The left front wheel of an indoor robot is carried and steered by this piece, which turns on a vertical M5 kingpin; heights are from the floor and x points outboard from the pin. Two flanged bearings, 5 x 13 x 4 mm, have their outer faces at 27.7 and 54 mm with an 8 mm spacer tube between their inner rings, the wheel's M8 axle lies at height 32 with its first washer at x 18, and the steering rods pivot on an M3 bolt 22 mm from the pin, 12 degrees inboard of straight back, one rod above 53 mm and one below 42. A fixed post from 200 to 250 degrees round from x, at radii of 11.5 to 19 mm and heights above 46, must stop it once the wheel's front has turned 48 degrees outboard or 38 inboard; it bears 30 N at the wheel, 31 mm out, 143 N at the pivot and a hand's 4.3 N m on the post, and one is needed a year.

One solid PLA print joins barrel, axle block, arm and stops, with no joints to work loose. The barrel is 20 mm across and 24 mm high. It runs on into a block that ends at x 18, where an M8 insert takes the axle bolt.

The arm fills the height between the rods, 11 mm. At its eye 143 N gives 143/(2 x 3.45 x 11) = 1.9 MPa.

Two lugs, 10 mm high and 50 degrees long, reach 19 mm from the pin. Their faces stand 48 and 38 degrees from the post. The hand's push is about 280 N there, or 6 MPa on the contact.

It prints on its top face, and each bearing seat ends in a 45 degree cone that needs no support. The upper seat is reamed to 12.94 mm for a press fit. The lower one is 13.05 mm, so that its bearing can settle against the spacer before it is bonded. An 8.3 mm waist keeps the spacer in line.

The model, in OpenSCAD:

```openscad
/* Left knuckle. On the kingpin's axis, steering straight ahead; z as in the robot. */

$fn = 96;
eps = 0.01;

WHEEL_D = 64;
WHEEL_W = 24;
AXLE_Z = WHEEL_D / 2;
F695 = [5, 13, 4];
TIGHT = 0.06;  // a seat in plastic is reamed or bored this much under its bearing; a flange, shoulder or key carries the load
SHIM_T = 1;
KINGPIN_X = 51;
KINGPIN_Y = -83;
KNUCKLE_LOW = 29;
KNUCKLE_TOP = 53;
KNUCKLE_R = 10;
STUB = 31;  // kingpin to the middle of the wheel
STUB_FACE = STUB - WHEEL_W / 2 - SHIM_T;
STUB_INSERT = [8, 8];
STUB_BOSS_D = 16;
STUB_BOSS_L = 10;
KING_SPACER_D = 8;
KING_PILOT = KING_SPACER_D + 0.3;  // the knuckle's waist keeps the spacer in line with the kingpin
KING_SEAT = 4.5;
KING_SEAT_UPPER = F695[1] - TIGHT;  // the upper bearing is pressed to its flange
KING_SEAT_LOWER = F695[1] + 0.05;  // the lower slides onto the spacer and is bonded there
ARM_L = 22;
ARM_LEAN = 12;
ARM_T = 11;
ARM_R = 5;
ARM_HOLE = 3.1;
ARM_LOW = KNUCKLE_TOP - ARM_T;
STOP_LOCK = 48;  // there a lug meets the fixed post, 21 degrees short of the steering rods' dead point
STOP_FACES = [200, 250];
STOP_R = 19;
LUG_ARC = 50;
LUG_T = 10;

function polar(r, angle, about = [0, 0]) = about + r * [cos(angle), sin(angle)];

function heading(a, b) = atan2(b[1] - a[1], b[0] - a[0]);

function span(a, b) = norm(b - a);

// Heading of an arm about pivot whose end lies one link from other.
function crank_angle(pivot, arm, other, link, side) =
    let (d = span(pivot, other))
    heading(pivot, other) + side * acos((arm * arm + d * d - link * link) / (2 * arm * d));

function kingpin(side) = [side * KINGPIN_X, KINGPIN_Y];

ARM_EYE = polar(ARM_L, 90 + ARM_LEAN);  // on the left knuckle

function arm_end(side, steer) = polar(ARM_L, 90 + side * ARM_LEAN + steer, kingpin(side));

TIE_ROD_L = round(10 * span(arm_end(1, 0), arm_end(-1, 0))) / 10;
OUTER_STOP = crank_angle(kingpin(-1), ARM_L, arm_end(1, STOP_LOCK), TIE_ROD_L, 1) - 90 + ARM_LEAN;

// Two circles and the web between their tangents.
module lever(a, ra, b, rb) {
    hull() {
        translate(a) circle(ra);
        translate(b) circle(rb);
    }
}

// Part of a ring, between two angles.
module sector(inner, outer, start, end) {
    steps = 32;
    polygon(concat(
        [for (i = [0:steps]) polar(outer, start + (end - start) * i / steps)],
        [for (i = [0:steps]) polar(inner, end - (end - start) * i / steps)]
    ));
}

module plan() {
    corner = 1.5;
    hull() {
        circle(KNUCKLE_R);
        for (side = [-1, 1])
            translate([STUB_FACE - corner, side * (KNUCKLE_R - corner)]) circle(corner);
    }
}

// Bearing seat with a broken mouth at z = 0; the bore lies toward +z.
module king_seat(d, size = 0.3) {
    rotate_extrude()
        polygon([
            [0, -eps],
            [d / 2 + size + eps, -eps],
            [d / 2, size],
            [d / 2, KING_SEAT],
            [0, KING_SEAT + d / 2]
        ]);
}

difference() {
    union() {
        translate([0, 0, KNUCKLE_LOW])
            linear_extrude(KNUCKLE_TOP - KNUCKLE_LOW) plan();
        translate([0, 0, ARM_LOW])
            linear_extrude(ARM_T) lever([0, 0], KNUCKLE_R - 1, ARM_EYE, ARM_R);
        // one lug for each lock
        translate([0, 0, KNUCKLE_TOP - LUG_T])
            linear_extrude(LUG_T)
                for (start = [STOP_FACES[0] - STOP_LOCK - LUG_ARC, STOP_FACES[1] + OUTER_STOP])
                    offset(r = 1) offset(delta = -1)
                        sector(KNUCKLE_R - 2, STOP_R, start, start + LUG_ARC);
        translate([STUB_FACE, 0, AXLE_Z])
            rotate([0, -90, 0]) cylinder(d = STUB_BOSS_D, h = STUB_BOSS_L);
    }

    translate([STUB_FACE + eps, 0, AXLE_Z])
        rotate([0, -90, 0]) cylinder(d = STUB_INSERT[0] + 1, h = STUB_INSERT[1] + 1 + eps);

    translate([0, 0, KNUCKLE_LOW - eps])
        cylinder(d = KING_PILOT, h = KNUCKLE_TOP - KNUCKLE_LOW + 2 * eps);
    translate([ARM_EYE[0], ARM_EYE[1], ARM_LOW - eps])
        cylinder(d = ARM_HOLE, h = ARM_T + 2 * eps);

    translate([0, 0, KNUCKLE_TOP]) rotate([180, 0, 0]) king_seat(KING_SEAT_UPPER);
    translate([0, 0, KNUCKLE_LOW]) king_seat(KING_SEAT_LOWER);
}
```
